You are designing the top of a discone antenna's cone: an earthed piece that narrows toward the disc and carries the feed.

Heights are from the crown's shoulder, on which it sits. The crown's spigot is 39.9 mm across and 9 mm high, with six radial M3 threads at 6 mm, every 60°. Screw heads on it reach 12.1 mm, within radius 14.3 mm; the spring leaves under them reach 9.6 mm, out to radius 17.2 mm. The disc's underside is at 39 mm and needs a 2 mm air gap.

An insulating sleeve, 50 mm outside and 46 mm inside, carries the disc. It starts at 9.5 mm, is bonded over 6 mm and is held by three 2 mm pins at 12.5 mm, every 120° and midway between M3 threads, 6 mm long and sunk 0.2 mm. The feed launcher has a 16 × 5.7 mm flange with two M2.5 screws at radius 6.1 mm, and a PTFE stem 4.05 mm across and 15 mm long, which must end flush with the tip.

Lifting the antenna by its disc puts 3 N m on the joint. It conducts earth current, outdoors.

Nearly every face is round about one axis, so this is a turned part, in 6061 for conductivity, with black anodising and bare contact faces.

Outside, a 50 mm skirt 9.5 mm high meets the sleeve flush. A 45.8 mm step, 6 mm high, leaves 0.1 mm all round for glue. From there the cone runs up to a 5 mm tip at 37 mm, which gives the 2 mm gap.

Inside, the bores step inward as the cone narrows: 40 mm for the crown's spigot and over its spring leaves to 10.5 mm, 32 mm over the screw heads to 13.5 mm, and an 18 mm well that ends at 22 mm. The launcher's flange bears there, so its 15 mm stem comes out flush through a 4.1 mm hole.

Six flats, 0.4 mm deep, let the side screws' heads seat squarely on the round skirt. The three pin holes are blind, 4.1 mm deep, and leave the wall of the inner bore whole.

The part in FreeCAD (millimetres):

```python
"""Cone cap. Carries the cone up to a point, where the feed lead's probe comes out."""

import math
import FreeCAD as App
import Part
from FreeCAD import Vector

ways = 6
way_step = 360 // ways
arm_ways = [way_step // 2 + way_step * k for k in range(ways)]
lobe_ways = [way_step * k for k in range(ways)]  # of the side screws
hub_d = 50
edge = 0.3  # broken edges
lead_in = 0.5
fit = 0.1  # play of pilots and slides, on the diameter
metric = {
    2.5: (0.45, 2.05, 2.7),
    3: (0.5, 2.5, 3.4),
}
pitch, tap_drill, clearance = ({m: row[k] for m, row in metric.items()} for k in range(3))
drill_angle, jig_drill_angle = 140, 118
chip_room = 2.5  # pitches of drilled hole under a blind thread
glue_gap = 0.1  # a side
cone_h, cone_skirt_h, cone_top_d = 37, 9.5, 5
cone_bore, cone_bore_depth = 40, 10.5
cone_room_d, cone_room_depth, cone_well_d = 32, 13.5, 18  # over the screw heads on the spigot, and round the launcher
side_screw = 3
side_screw_len = 10
side_screw_z = 6
side_flat_r = 24.6
insulator_bore, insulator_lap = 46, 6
insulator_spigot_d = insulator_bore - 2 * glue_gap
dowel_d, dowel_len, dowel_sunk = 2, 6, 0.2  # three across the bonded lap
dowel_hole, dowel_depth = dowel_d + fit, dowel_len + dowel_sunk  # depth from the hub's diameter
dowel_ways = arm_ways[0::2]
launcher_screw = 2.5
launcher_screw_r = 6.1
launcher_thread = 5.5
launcher_screw_ways = (90, 270)
ptfe_len = 15
ptfe_hole = 4.1
launcher_depth = cone_h - ptfe_len

X, Y, Z = Vector(1, 0, 0), Vector(0, 1, 0), Vector(0, 0, 1)


def polar(r, way, z):
    return Vector(r * math.cos(math.radians(way)), r * math.sin(math.radians(way)), z)


def drill_depth(m, thread):
    return thread + chip_room * pitch[m]


def drill_tip(d, angle=drill_angle):
    return d / 2 / math.tan(math.radians(angle / 2))


def turned(*points):
    """The solid of revolution round z of a closed (radius, height) profile."""
    corners = [Vector(r, 0, z) for r, z in points]
    return Part.Face(Part.makePolygon(corners + corners[:1])).revolve(Vector(0, 0, 0), Z, 360)


def blind_hole(d, depth, angle=drill_angle):
    """Drilled toward -z from the origin, ending in the drill's point."""
    return turned((0, 0), (d / 2, 0), (d / 2, -depth), (0, -depth - drill_tip(d, angle)))


def tapped_hole(m, thread):
    """A blind thread toward -z from the origin, with a lead-in chamfer."""
    drill, depth = tap_drill[m], drill_depth(m, thread)
    return turned((0, 0), (m / 2 + edge, 0), (m / 2, -edge), (m / 2, -thread),
                  (drill / 2, -thread), (drill / 2, -depth), (0, -depth - drill_tip(drill)))


def from_below(r, at_ways, z):
    return [App.Placement(polar(r, way, z), App.Rotation(X, 180)) for way in at_ways]


def radial(r, at_ways, z):
    """Places whose z points away from the axis."""
    return [App.Placement(polar(r, way, z), App.Rotation(Z, way) * App.Rotation(Y, 90)) for way in at_ways]


def cut_at(shape, tool, places):
    for place in places:
        shape = shape.cut(tool.transformed(place.toMatrix()))
    return shape


cap = turned(
    # outside, going up
    (cone_bore / 2 + lead_in, 0),
    (hub_d / 2 - edge, 0),
    (hub_d / 2, edge),
    (hub_d / 2, cone_skirt_h - edge),
    (hub_d / 2 - edge, cone_skirt_h),
    (insulator_spigot_d / 2, cone_skirt_h),
    (insulator_spigot_d / 2, cone_skirt_h + insulator_lap),
    (cone_top_d / 2, cone_h),
    # bores, going down
    (ptfe_hole / 2, cone_h),
    (ptfe_hole / 2, launcher_depth + edge),
    (ptfe_hole / 2 + edge, launcher_depth),
    (cone_well_d / 2, launcher_depth),
    (cone_well_d / 2, cone_room_depth),
    (cone_room_d / 2, cone_room_depth),
    (cone_room_d / 2, cone_bore_depth),
    (cone_bore / 2, cone_bore_depth),
    (cone_bore / 2, lead_in),
)

cap = cut_at(cap, tapped_hole(launcher_screw, launcher_thread),
             from_below(launcher_screw_r, launcher_screw_ways, launcher_depth))

side_flat = Part.makeBox(hub_d / 2, hub_d / 2, cone_skirt_h, Vector(side_flat_r, -hub_d / 4, 0))
for way in lobe_ways:
    cap = cap.cut(side_flat.rotated(Vector(0, 0, 0), Z, way))

side_hole = Part.makeCylinder(clearance[side_screw] / 2, side_screw_len, Vector(0, 0, -side_screw_len))
cap = cut_at(cap, side_hole, radial(hub_d / 2, lobe_ways, side_screw_z))

cap = cut_at(cap, blind_hole(dowel_hole, dowel_depth, jig_drill_angle),
             radial(hub_d / 2, dowel_ways, cone_skirt_h + insulator_lap / 2))

result = cap.removeSplitter()
Part.show(result)
```
